A laser scanner stands in an opening in the front of a driverless vehicle. Design the recess that closes the opening behind it against dust and looks.

Datum: the body's front face, the centreline and the floor.
- Opening: 212 mm wide, from the base at 72 mm up to 136 mm. The body is 1.5 mm sheet and must lift straight off, past the recess.
- Scanner: centre 1 mm ahead of the face, 133 mm to its top. Its widest ring is 55 mm in diameter. Its lead leaves backward at 90 mm height, through a 12 mm grommet hole.
- Two supports, front faces 5 mm behind the datum, have M4 threads 92 mm to each side at 116 mm height.
- An M16 charging socket sits 92 mm to the right at 88 mm, clamped through recess and support.
- A flat roof will be welded on top.

It carries no load but its own and the socket's flange. 60 a year.

One strip of 1.5 mm DC01 with four parallel bends makes the whole recess, so it needs only a laser and a brake. The bends are shallow, 28 degrees each.

The flat ends lie on the supports, 2 mm behind the body's sheet, so the body lifts past without rubbing. The strip spans 232 mm and is 68 mm high. It overlaps the opening by 10 mm at each side and 4 mm at the top, which hides the gap, and its top at 140 mm leaves 7 mm over the scanner.

From the ends, slanting flanks lead to a back 64 mm wide and 27 mm behind the body's face. The scanner's ring reaches back 26.5 mm, so only 0.5 mm is left there; the scanner must be set before its screws are tightened. Two 4.5 mm holes take the screws, one of 16.5 mm the socket, and one of 12 mm the lead's grommet. It is powder-coated with its roof.

CAD program (CadQuery, mm):

```python
"""Scanner niche: x forward, with the body's front face at x = 943; y to the left from the centreline, z up from the floor."""

import math

import cadquery as cq

SKIN = 1.5
CLEAR = {3: 3.4, 4: 4.5, 5: 5.5, 6: 6.6, 8: 9}  # clearance holes, ISO 273 medium
BASE_TOP = 72
SHELL_L = 943
SCANNER_LEAD_Z = 90
NICHE_X, NICHE_BACK, NICHE_MOUTH, NICHE_END, NICHE_TOP = 916, 32, 76, 116, 140
NICHE_FACE = SHELL_L - SKIN - 2
NICHE_SCREW_Y = 92
NICHE_SCREW_Z = 116
SOCKET_Z = 88
SOCKET_HOLE = 16.5
LEAD_HOLE = 12


def mirrored(half):
    return [(x, -y) for x, y in half] + half[::-1]


# sharp-cornered section of the sheet: front face, then rear face
bend = math.atan2(NICHE_FACE - NICHE_X, NICHE_MOUTH - NICHE_BACK)
shift = SKIN * math.tan(bend / 2)
front = mirrored([(NICHE_FACE, NICHE_END), (NICHE_FACE, NICHE_MOUTH), (NICHE_X, NICHE_BACK)])
rear = mirrored([
    (NICHE_FACE - SKIN, NICHE_END),
    (NICHE_FACE - SKIN, NICHE_MOUTH + shift),
    (NICHE_X - SKIN, NICHE_BACK + shift),
])


def bend_edges(*xs):
    """Picks the upright edges at these x, without those at the ends of the sheet."""
    return lambda e: (
        min(abs(e.Center().x - x) for x in xs) < 0.01 and abs(e.Center().y) < NICHE_END - 1
    )


niche = (
    cq.Workplane("XY", origin=(0, 0, BASE_TOP))
    .polyline(front + rear[::-1])
    .close()
    .extrude(NICHE_TOP - BASE_TOP)
)
# outer radii of the bends, then the inner ones
niche = niche.edges("|Z").filter(bend_edges(NICHE_FACE, NICHE_X - SKIN)).fillet(2 * SKIN)
niche = niche.edges("|Z").filter(bend_edges(NICHE_FACE - SKIN, NICHE_X)).fillet(SKIN)

# screw holes, scanner socket and lead
niche = (
    niche.copyWorkplane(cq.Workplane("YZ", origin=(NICHE_FACE, 0, 0)))
    .pushPoints([(-NICHE_SCREW_Y, NICHE_SCREW_Z), (NICHE_SCREW_Y, NICHE_SCREW_Z)])
    .circle(CLEAR[4] / 2)
    .pushPoints([(-NICHE_SCREW_Y, SOCKET_Z)])
    .circle(SOCKET_HOLE / 2)
    .pushPoints([(0, SCANNER_LEAD_Z)])
    .circle(LEAD_HOLE / 2)
    .cutBlind(NICHE_X - NICHE_FACE - SKIN)
)

result = niche
```
